- Left-hand control panel of a hand-held drone controller, worked by the operator's thumb and fingers.
- Datum: x leftward from the controller's centre plane, y away from the operator, z up from its base.
- Central housing: side wall at x = 86, top at z = 35; M3 screws come out through it at y = -33 and 44, z = 31.5. Leads pass through a window, y = -22 to 2, z = 29 to 35.
- Tablet: 178 × 116 × 8 mm, underside z = 38, end at x = 89. It slides in from the operator's side and must not lift out.
- Stick unit: centre x = 113, y = 18; flange top z = 41, screws on a 37 mm square, round collar above it 32.6 mm across.
- Three toggle switches with M6 bushes, beyond the stick.
- Hand grip: closes the underside at z = 27, M3 screws at (92.5, 59.5), (93, -43) and (134, -11).
- The 0.8 kg controller may be held by this side alone, about 115 mm from its centre.
- 20 a year.

This is a shallow shell open at the bottom, so stick, switches and leads go in before the grip closes it. At 20 a year it is sintered in PA12 and painted, with 2.4 mm walls and a 3 mm top at z = 48.

A groove along the inner edge takes the tablet's end. It is open toward the operator, and a 2 mm lip covers 6 mm of the screen side, so the tablet slides but can't lift.

The stick's flange hangs from four short bosses; a 33 mm hole with a bevelled rim clears its collar. The three 6.2 mm switch holes lie along the far edge, 35 to 37 mm from the stick's centre.

Held by this side alone, the joint sees at most 8 N × 0.115 m = 0.9 N m. The screws work 4.5 mm above this shell's lower edge, about which the housing tips, so each M3 insert takes about 100 N. The grip's inserts sit in bosses that run up to the top. A shallow line crosses part of the panel.

CAD program (FreeCAD, mm):

```python
"""Left side, made as the mirror image of the right one. The finished part lies at negative x, as x runs to the right here and leftward in the brief; y and z are the brief's."""

import FreeCAD as App
import Part
from FreeCAD import Vector

GAP = 0.3
CASE_WALL = 2
STATION_W = 172
STATION_H = 35
STATION_WALL = 2.4
TABLET = (178, 116, 8)
SIDE_OUTLINE = ((86, 66), (126, 66), (140, 52), (142, -14), (103, -50), (86, -50))
SIDE_Z = (27, 48)
SIDE_TOP = 3
SIDE_LIP = 3
STICK_AT = (113, 18)
STICK_WELL = 33
GIMBAL_PITCH = 37
GIMBAL_Z = 39
TOGGLES = ((103, 54), (115, 54), (127, 50))
GRIP_SCREWS, SIDE_SCREW = ((92.5, 59.5), (93, -43), (134, -11)), ((-33, 44), 31.5)
SIDE_WINDOW = ((-22, 2), (29, STATION_H))
PAD_LIFT = 0.6
PILOT = {2.2: 1.7, 2: 1.6, 2.5: 2.05, 3: 2.5}
INSERT_L = {2: 3, 2.5: 4, 3: 5.7}
UP = Vector(0, 0, 1)
DOWN = Vector(0, 0, -1)
RIGHT = Vector(1, 0, 0)
SIDES, FAR = (1, -1), 200


def block(x, y, z):
    return Part.makeBox(x[1] - x[0], y[1] - y[0], z[1] - z[0], Vector(x[0], y[0], z[0]))


def cylinders(seats, d, depth, way=UP):
    return [Part.makeCylinder(d / 2, depth, s, way) for s in seats]


def insert_holes(seats, size, way, room=1.5):
    return cylinders(seats, size + 1, INSERT_L[size] + room, way)


SIDE_SEATS = [Vector(STATION_W / 2, y, SIDE_SCREW[1]) for y in SIDE_SCREW[0]]
GRIP_SEATS = [Vector(x, y, SIDE_Z[0]) for x, y in GRIP_SCREWS]
GIMBAL_SEATS = [
    Vector(STICK_AT[0] + a * GIMBAL_PITCH / 2, STICK_AT[1] + b * GIMBAL_PITCH / 2, GIMBAL_Z + 2)
    for a in SIDES for b in SIDES
]
TRAY_Z = STATION_H + STATION_WALL
TABLET_Z = TRAY_Z + PAD_LIFT


def side_body(height, inset=0):
    points = [Vector(x, y, SIDE_Z[0]) for x, y in SIDE_OUTLINE[::-1]]
    outline = Part.Face(Part.makePolygon(points + points[:1]))
    if inset:
        outline = outline.makeOffset2D(-inset)
    body = outline.extrude(Vector(0, 0, height))
    uprights = [
        e for e in body.Edges
        if e.BoundBox.ZLength > height / 2 and e.CenterOfMass.x > STATION_W / 2 + inset + 1
    ]
    return body.makeFillet(max(7 - inset, 2), uprights)


def make_right_side():
    (low, top), groove = SIDE_Z, TABLET[0] / 2 + GAP

    part = side_body(top - low)
    rim = [
        e for e in part.Edges
        if abs(e.CenterOfMass.z - top) < 0.01 and e.CenterOfMass.x > STATION_W / 2 + 1
    ]
    part = part.makeChamfer(1.5, rim)
    part = part.cut(side_body(top - low - SIDE_TOP, STATION_WALL))

    part = part.fuse([
        block((STATION_W / 2 - SIDE_LIP, STATION_W / 2), (SIDE_OUTLINE[-1][1] + 2, SIDE_OUTLINE[0][1] - 2), (TABLET_Z + TABLET[2], top)),
        block((STATION_W / 2, groove + CASE_WALL), (SIDE_OUTLINE[-1][1], SIDE_OUTLINE[0][1]), (TRAY_Z - CASE_WALL, top - SIDE_TOP)),
    ]).removeSplitter()

    part = part.cut(block((STATION_W / 2 + 15, STATION_W / 2 + 16), (-FAR, 0), (top - 0.6, top + 0.4)))
    stick = Vector(*STICK_AT, top)
    part = part.cut(Part.makeCylinder(STICK_WELL / 2, SIDE_TOP, stick, DOWN))
    part = part.cut(Part.makeCone(STICK_WELL / 2 + 1.5, STICK_WELL / 2, 1.5, stick, DOWN))
    part = part.cut(cylinders([Vector(x, y, top) for x, y in TOGGLES], 6.2, SIDE_TOP, DOWN))

    part = part.fuse(
        cylinders(GIMBAL_SEATS, 5.5, top - SIDE_TOP - GIMBAL_Z - 2)
        + cylinders(GRIP_SEATS, 8, top - low - SIDE_TOP)
        + cylinders(SIDE_SEATS, 8, INSERT_L[3] + 0.3, RIGHT)
    ).removeSplitter()
    part = part.cut(cylinders(GIMBAL_SEATS, PILOT[2.2], 5.5))
    part = part.cut(insert_holes(GRIP_SEATS, 3, UP))
    part = part.cut(insert_holes(SIDE_SEATS, 3, RIGHT))

    part = part.cut(block((0, STATION_W / 2 + STATION_WALL), *SIDE_WINDOW))
    part = part.cut(block((0, groove), (-FAR, TABLET[1] / 2 + GAP), (TRAY_Z, TABLET_Z + TABLET[2])))  # the lip covers 6 mm of the tablet
    return part.removeSplitter()


result = make_right_side().mirror(Vector(0, 0, 0), Vector(1, 0, 0))
Part.show(result)
```
